Above each pair of hoist sprockets a small shoe keeps the chains from jumping off their teeth. The shoe hangs on an M12 threaded rod, held by a nut on either side of the part that I need from you: the crosspiece that carries the rod.

It rests on two upright legs, each 4.8 mm thick with a top edge 38 mm wide. Measured from the outer face of the first leg, the legs take up 0 to 4.8 and 290 to 294.8. The rod's axis is at 156, midway across the legs' edges. Nothing touches the shoe in normal running; allow for 500 N along the rod if a chain rides up. Indoors, 80 a year.

A plain flat strip is enough, laser cut with its hole in the same pass, tumbled, and welded to the legs. It is 294.8 long and 38 wide, so it ends flush with the legs' outer faces and edges, and the fixture can locate it by them. The rod gets a 13 mm clearance hole at 156 from the end; its two nuts set the shoe's height.

Thickness follows from the load. With the legs as simple supports, 500 N gives 500 x 154 x 136 / 290 = 36 N m at the hole. There 25 mm of width is left, and at 9.53 mm thick the modulus is 378 mm³. That makes 95 MPa, well inside S235. Nothing here asks for a bend or a rib.

The model, in OpenSCAD:

```openscad
// Keeper bar, about the rod's axis. Its underside, which rests on the legs, is at Z = 0; the first leg's outer face is at X = -156.

$fn = 96;

LIGHT = 4.76;
PLATE = 9.53;
CLEAR_12 = 13;  // clearance hole
HALF = 1750;
FRONT_CHAIN_X = 1637;
REAR_CHAIN_X = 1595;
KEEPER_FROM = 1460;
KEEPER_BAR_W = 38;
WEIGHT_X = (FRONT_CHAIN_X + REAR_CHAIN_X) / 2;

module bar() {
    linear_extrude(PLATE)
        difference() {
            translate([KEEPER_FROM - WEIGHT_X, -KEEPER_BAR_W / 2])
                square([HALF + LIGHT - KEEPER_FROM, KEEPER_BAR_W]);
            circle(d = CLEAR_12);
        }
}

bar();
```
